Design the closed end of a hydraulic cylinder that pulls with 38 kN to balance a robot's arm. The datum is the face on which the cylinder's barrel stands, a tube of 85 mm outside and 70 mm inside diameter. Four M12 tie rods at ±36 mm from the axis, each tightened to 30 kN, end 29 mm behind that face and must be anchored there. A spherical rod end with an M39 × 3 thread takes the pull on the axis; its lock nut needs a flat face 50 mm behind the datum. This side of the piston holds only air, which has to breathe through an M10 × 1 filter as the piston moves. Two accumulators hang alongside, on opposite sides, 53 mm from the axis. The workshop is wet and gritty. One cylinder per robot makes 60 a year.

Everything meets in one block of C45, 100 mm square, which clears the accumulators by 3 mm. It is milled from bar in two set-ups and blackened.

The body is 50 mm thick. A 14 mm spigot of 69.84 mm diameter stands in front of it and centres the barrel. The tie rods get 29 mm of thread, over twice their diameter. The M39 thread goes right through on the axis.

The tie rods press the block's corners forward while barrel and rod end load its middle. Across the centre, (60 kN × 36 mm − 41 kN × 25 mm) over 56 × 50² / 6, with thread and air hole taken off the width, gives about 49 MPa, an easy load for this steel.

Air leaves by a 5 mm hole in the spigot's face, 28 mm off the axis, and turns into the filter's thread in the side. That hole keeps 6 mm of steel to the M39 thread.

The part in FreeCAD (millimetres):

```python
"""Rear block. z runs forward along the cylinder's axis, and the datum, the face on which the barrel stands, is at z = 140. The accumulators hang on the +X and -X sides."""

import math
import FreeCAD as App
import Part
from FreeCAD import Vector

SPIGOT_PLAY = 0.16


def drill(d, depth, at, way, point=140):
    """A drilled hole with its conical end, from a point on the face into the part."""
    high = d / 2 / math.tan(math.radians(point / 2))
    hole = Part.makeCylinder(d / 2, depth, at, way)
    return hole.fuse(Part.makeCone(d / 2, 0, high, at + way * depth, way))


BORE = 70
EYE_THREAD = 39
EYE_NECK = 90
BLOCK = 100
BARREL_FROM = 140
SPIGOT = 14
TIE_RODS = [(x, y) for x in (-36, 36) for y in (-36, 36)]
BLOCK_CORNER = 10
BREATHER_PORT = Vector(0, BLOCK / 2, 120)
low = EYE_NECK
high = BARREL_FROM + SPIGOT

block = Part.makeBox(BLOCK, BLOCK, BARREL_FROM - low, Vector(-BLOCK / 2, -BLOCK / 2, low))
corners = [e for e in block.Edges if e.BoundBox.ZLength > 1]
block = block.makeFillet(BLOCK_CORNER, corners)

# barrel spigot
spigot = Part.makeCylinder((BORE - SPIGOT_PLAY) / 2, SPIGOT, Vector(0, 0, BARREL_FROM))
block = block.fuse(spigot).removeSplitter()

# tie rods, M12 right through
for x, y in TIE_RODS:
    block = block.cut(Part.makeCylinder(12 / 2, BARREL_FROM - low, Vector(x, y, low)))

# rod end, right through
block = block.cut(Part.makeCylinder(EYE_THREAD / 2, high - low, Vector(0, 0, low)))

# air way
block = block.cut(drill(5, 36, Vector(0, 28, high), Vector(0, 0, -1)))

# breather, M10 x 1: the drill goes three pitches deeper than the thread
inward = Vector(0, -1, 0)
pitch = 1
block = block.cut(drill(10 - pitch, 21 + 3 * pitch, BREATHER_PORT, inward))
block = block.cut(Part.makeCylinder(10 / 2, 21, BREATHER_PORT, inward))

result = block.removeSplitter()
Part.show(result)
```
